This shaft guides a fan rotor at 1,500 rpm for 20,000 hours, quietly. Measure from its lower tip, which stands on a flat polyester pad under about 1 N.

- Bush, oiled bronze: bore 3.00 mm, from 2.7 to 14.7, with 0.3 mm chamfers.
- Lock washer, split acetal: bore 2.5 mm, 0.5 mm thick, loose in a pocket from 2.1 to 2.7. The shaft is pushed down through it once and must then stay in, with a little end float.
- Boss on the rotor: bore 3.00 mm, from 16.9 to 20.9, pressed on.
- The upper end may reach 22.

Torque does not pass through the shaft. 40,000 a year.

A bronze bush wants a hard, smooth journal that will not rust, so the shaft is stainless steel 420: turned, hardened and ground, then polished in a barrel.

The journal is 2.97 mm, which leaves 0.03 mm in the bush for the oil film. The last 4.5 mm are 3.02 mm, for a press fit in the boss, with a 0.3 mm chamfer to start it. The length is 21.5 mm.

The lower end is a half ball. It touches the pad at a point, so friction acts at almost no radius, and it also spreads the washer as the shaft goes in.

Above it a neck, 2.2 mm in diameter, runs from 1.9 to 2.9. The washer closes into it, and the 2.97 mm shoulder below cannot pass the 2.5 mm bore. Lifted against the bush, the washer's underside is at 2.2, which gives 0.3 mm of float. The neck ends within the bush's chamfer, so the whole bore runs on full journal.

The model, in OpenSCAD:

```openscad
// Shaft.

$fn = 96;

LEAD_IN = 0.3;
SHAFT_L = 21.5;
JOURNAL_D = 2.97;
SHAFT_SEAT_D = 3.02;
SHAFT_SEAT_L = 4.5;
NECK_D = 2.2;  // 0.3 of end float; the neck ends short of the bush's bore
NECK_Z = 1.9;
NECK_L = 1;

j = JOURNAL_D / 2;
s = SHAFT_SEAT_D / 2;
seat = SHAFT_L - SHAFT_SEAT_L;

ARC_STEPS = 24;

rotate_extrude()
    polygon(concat(
        [for (i = [0 : ARC_STEPS - 1])
            let (a = 90 * i / ARC_STEPS)
            [j * sin(a), j - j * cos(a)]],  // the ball end pivots on the thrust pad
        [
            [j, j],
            [j, NECK_Z],
            [NECK_D / 2, NECK_Z],
            [NECK_D / 2, NECK_Z + NECK_L],
            [j, NECK_Z + NECK_L],
            [j, seat],
            [s, seat],
            [s, SHAFT_L - LEAD_IN],
            [s - LEAD_IN, SHAFT_L],
            [0, SHAFT_L]
        ]
    ));
```
